Design the rocker button for a recliner's hand control. Pressed on one side it raises, on the other it lowers; a weak or unsteady finger must find it and work it.

Datum is the top of the circuit board. Two small switches stand 6 mm either side of the button's centre, their tops at 2.0 mm. The handset's face has a round 19.6 mm opening. Its underside round the opening is at 8.4 mm, and its outer surface at about 11 mm. That underside is a flat ring, 23 mm across.

The button must stay in when the handset is turned over, must touch neither switch at rest, and should keep out crumbs. It gets wiped with household cleaners. Two to a handset, 400 a year.

Silicone lets one piece be button, pivot and spring, and it stands up to wiping. It is compression-moulded as a plain round form, widest at its flange, where the mould parts.

A central post 3 mm across stands on the board and carries the button 2.2 mm up, so 0.2 mm over both switches. A press off centre tips it onto one of them; the underside is 8 mm in radius and covers them at 6 mm.

A 22.2 mm flange lies under the face, its upper side at 7.5 mm. It is larger than the 19.6 mm opening, so it holds the button in and lies behind the gap to catch crumbs. Above it the body tapers from 18.4 to 17.6 mm, which leaves 0.69 mm all round at the face's underside and 0.94 mm at its outer surface. The slightly domed top reaches 12.8 mm, nearly 2 mm proud of the handset, so a finger finds it.

A flange right under the face, at 8.4 mm, would have no play. To bring the underside down 0.2 mm at 6 mm, the flange's far edge, at 11.1 mm, has to rise 0.37 mm. There it couldn't, so a weak finger would have to squeeze the post instead, and a button moulded 0.2 mm too tall could be pushed onto both switches at rest. A small switch also takes some 0.25 mm of travel to click, which makes the rise 0.83 mm. So the flange lies 0.9 mm below the face. The button can rock 0.49 mm at the switches before the face stops it, and to click one the finger dents only the post's edge, by 0.11 mm. With the handset on its edge the button may lean on a switch, but its 3 g can't press one.

The body tapers for the same tilt, which carries it 0.63 mm sideways at the face's underside and 0.83 mm at its outer surface. A 19 mm body, with 0.3 mm of play, would bind there. The wider gap lets in more crumbs, but they land on the flange. A button that has slid off centre can still touch the opening; its soft post then has to bend or slide on the board.

The model is in FreeCAD.

```python
"""Handset key. Silicone rocker: it stands on its middle post and tips onto one of two switches."""

import FreeCAD as App
import Part
from FreeCAD import Vector

KEY_D = 19  # the face's opening is 0.6 wider


def turned(profile):
    """A round piece about z from its half section (radius, z)."""
    points = [Vector(x, 0, z) for x, z in profile]
    face = Part.Face(Part.makePolygon(points + points[:1]))
    return face.revolve(Vector(0, 0, 0), Vector(0, 0, 1), 360)


HANDSET_DECK = 9
KEY_UNDER = 2.2
KEY_ROCK = 0.9  # room over the flange, whose far edge rises when the key tips

r, flange = KEY_D / 2, HANDSET_DECK - 0.6 - KEY_ROCK

result = turned([(0, 0), (1.5, 0), (1.8, KEY_UNDER), (r - 1.5, KEY_UNDER), (r - 1, flange - 1.5), (r + 1.6, flange - 1.5), (r + 1.6, flange), (r - 0.3, flange), (r - 0.7, 11.6), (r - 1.2, 12.4), (0, 12.8)])  # tapered, to tip freely in the opening
Part.show(result)
```
